A servo motor's rotor core is a pack of thin sheets that leave their tool already joined. This is the sheet at the front of each pack; the packs follow each other through the tool and must come apart here.
- Shaft: knurled seat, 9.04 mm across, on which the core is pressed.
- Ten arc magnets, 32° wide, centred at 0°, 36° and so on, with a 7.4 mm inner radius; each is bedded in 0.05 mm of adhesive and must keep its pitch.
- The next sheet is 0.35 mm electrical steel, M270-35A, and has five pegs, 1.02 mm across and 0.2 mm high, at radius 6, at 0°, 72° and so on.
- A flat ring lies against the front face.
- Peak torque of the whole core about 1 N m; 6,000 rpm.
- 50,000 a year.

It runs off the same kind of strip as its neighbour, 0.35 mm M270-35A, so a progressive die can stamp it in the pack's own sequence.

The main choice is at the five peg places. I pierce them right through at 1.00 mm. The next sheet's pegs press in with 0.02 mm of grip, while this sheet has no pegs of its own to catch the pack ahead. The pegs are 0.2 mm high, so they stay below the front face and the ring lies flat.

The 9.00 mm bore grips the knurl by 0.04 mm. The outside radius is 7.35 mm, leaving the 0.05 mm for adhesive. Ten small spacers, 0.45 mm wide, stand out 0.4 mm between the magnets, where the gap is about 0.52 mm at their inner radius; they set the pitch without a fixture. The holes leave 1.0 mm of steel to the bore and 0.85 mm to the outside.

The part in CadQuery (millimetres):

```python
"""Rotor end lamination."""

import cadquery as cq

SHEET_T = 0.35
DIMPLE_PEG_D = 1  # interlocks: the die presses each sheet's pegs into the sheet before
ROTOR_DIMPLE_R = 6
ROTOR_DIMPLES = 5
POLES = 10
ROTOR_D = 20
BAND_T = 0.1
MAGNET_T = 2.5
BOND_T = 0.05
MAGNET_R = ROTOR_D / 2 - BAND_T
CORE_R = MAGNET_R - MAGNET_T - BOND_T
CORE_BORE = 9
SPACER_W = 0.45
SPACER_H = 0.4


def rotor_blank():
    """Its spacers set the magnets' pitch."""
    spacers = (
        cq.Workplane("XY")
        .polarArray(CORE_R, 180 / POLES, 360, POLES)
        .rect(2 * SPACER_H, SPACER_W)
        .extrude(SHEET_T)
        .edges("|Z")
        .fillet(0.2)
    )
    return (
        cq.Workplane("XY")
        .circle(CORE_R)
        .circle(CORE_BORE / 2)
        .extrude(SHEET_T)
        .union(spacers)
    )


blank = rotor_blank()

sheet = (
    blank
    .polarArray(ROTOR_DIMPLE_R, 0, 360, ROTOR_DIMPLES)
    .circle(DIMPLE_PEG_D / 2)
    .cutThruAll()
)

result = sheet
```
